- Job: anchors one safety chain to a trailer's tongue, so that the trailer stays with the truck if the coupler lets go.
- Datum: the flat underside of the tongue's steel channel. The flange is 5 mm thick and 50 mm wide, and the eye hangs below it, its two legs one behind the other along the trailer.
- Chain: 8 mm wire, links 27 mm wide outside and 11 mm inside. The first link must swing freely in the eye.
- Load: the full trailer weighs 1,480 kg. With both chains sharing, each eye sees up to 7.3 kN, mostly forward, along the trailer.
- Outdoors, with road salt and spray.
- Two a year.

The chain sets the rod: a link is 11 mm wide inside, so 10 mm is the largest round size that passes with play. The rod is mild steel, which bends cold and welds to the channel without care.

It is bent to a U with legs 40 mm apart and 20 mm deep, measured on the rod's axis. That leaves 30 mm inside for a 27 mm link to turn, and 15 mm of height under the flange. Two bends of 15 mm radius form it with no tooling of its own, and paint follows welding. Only 5 mm of each leg stays straight, so the rod is bent with longer ends, which are then sawn off. The chain's closed first link must be slipped over a leg before the eye is welded on, and the chain masked for the paint.

Pulled straight down, 7.3 kN over two legs of 78.5 mm² is 46 MPa. Pulled forward it is weaker, and that sets the depth: legs 40 mm deep would bend over at about 4 x 39 N m / 0.04 m = 3.9 kN and only then carry in tension, which misses the 7.3 kN by nearly half. The 15 mm left under the flange by legs of 20 mm still clears the link's 8 mm wire, and the eye then holds 4 x 39 N m / 0.02 m = 7.8 kN. That margin is thin, so it also needs a pull test, welded to its channel.

The part in build123d (millimetres):

```python
"""Chain eye."""

from functools import cache
from build123d import *

Y = Vector(0, 1, 0)
CHAIN_EYE_D = 10
CHAIN_EYE = 40
CHAIN_EYE_DEEP = 20  # deeper legs would bend over when the chain pulls forward
CHAIN_EYE_R = 15


def bent(section, corners, radii):
    """Sweeps a section along straights and bends that lie in x and z."""
    with BuildLine(Plane.XZ) as path:
        FilletPolyline(*corners, radius=radii)
    way = Vector(corners[1][0] - corners[0][0], 0, corners[1][1] - corners[0][1])
    sweep(Plane((corners[0][0], 0, corners[0][1]), x_dir=Y, z_dir=way) * section, path=path.wire())


def circle(d):
    with BuildSketch() as outline:
        Circle(d / 2)
    return outline.sketch


CHAIN_EYE_CORNERS = [(s * CHAIN_EYE / 2, -down) for s, down in ((-1, 0), (-1, CHAIN_EYE_DEEP), (1, CHAIN_EYE_DEEP), (1, 0))]


@cache
def make_chain_eye():
    with BuildPart() as eye:
        bent(circle(CHAIN_EYE_D), CHAIN_EYE_CORNERS, CHAIN_EYE_R)
    return eye.part


result = make_chain_eye()
```
